We need a removable door for the battery bay at the back of a floor-cleaning robot, 400 a year.

Datum: top of the bay's floor, on the centreline. The opening is 420 wide and 332 high. Its frame is flush with the floor's rear edge and has M6 threads at x = ±221, heights 40 and 310. Plates stand out to the rear at x = ±232. The flange of a drain fitting above comes down to height 354.

The door carries two bought parts with M5 studs, 8 long, and nuts behind: a latch magnet at (0, 252), which a folded platform pulls with up to 120 N, and a hose clip at (-170, 302).

Battery and electronics draw their cooling air through here: at least 50 cm². Expect splashes and weekly washing. The battery passes out through the opening for service.

The job is a flat lid with air openings, so I cut it from 3 mm mild steel by laser and powder-coat it. No bend is needed.

It measures 460 × 343 mm. That leaves 2 mm to the plate on each side and overlaps the frame by 20 mm at the sides and 13 mm at the top. The lower edge stands 2 mm above the floor line.

The magnet's 120 N pulls between screws 442 mm apart. Counting the 205 mm of solid sheet above the slots, the moment is 13 N m: 43 MPa and about 2 mm of give. The 8 mm studs still reach 5 mm past the sheet, enough for an M5 nut.

Air enters through eight upright slots, 8 × 100 mm, together 63 cm². They lie in the lower half, clear of the magnet and the clip. Four 6.6 mm holes take the M6 screws.

The model, in OpenSCAD:

```openscad
// Battery door, seen from inside the bay. y is the height above the ground: the top of the bay's floor lies at y = 160.

$fn = 96;

SIDES = [1, -1];
// clearance holes
CLEAR_5 = 5.5;
CLEAR_6 = 6.6;

FLOOR_TOP = 160;
WELL_X = 232;
DOOR_T = 3;
DOOR_SCREWS = [for (y = [200, 470], s = SIDES) [s * 221, y]];
CATCH_AT = [0, 412];
HOSE_CLIP_AT = [-170, 462];

DOOR_TOP = 505;
CORNER_R = 6;

module outline() {
    width = 2 * (WELL_X - 2);
    bottom = FLOOR_TOP + 2;
    offset(r = CORNER_R) offset(delta = -CORNER_R)
        translate([-width / 2, bottom])
            square([width, DOOR_TOP - bottom]);
}

module holes(diameter, spots) {
    for (p = spots)
        translate(p) circle(d = diameter);
}

// An upright slot, centred, with its overall length
module slot(length, width) {
    hull()
        for (s = SIDES)
            translate([0, s * (length - width) / 2]) circle(d = width);
}

linear_extrude(DOOR_T)
    difference() {
        outline();
        holes(CLEAR_6, DOOR_SCREWS);
        holes(CLEAR_5, [CATCH_AT, HOSE_CLIP_AT]);
        // cooling air for the battery and the electrics
        for (x = [60, 90, 120, 150], s = SIDES)
            translate([s * x, 250]) slot(100, 8);
    }
```
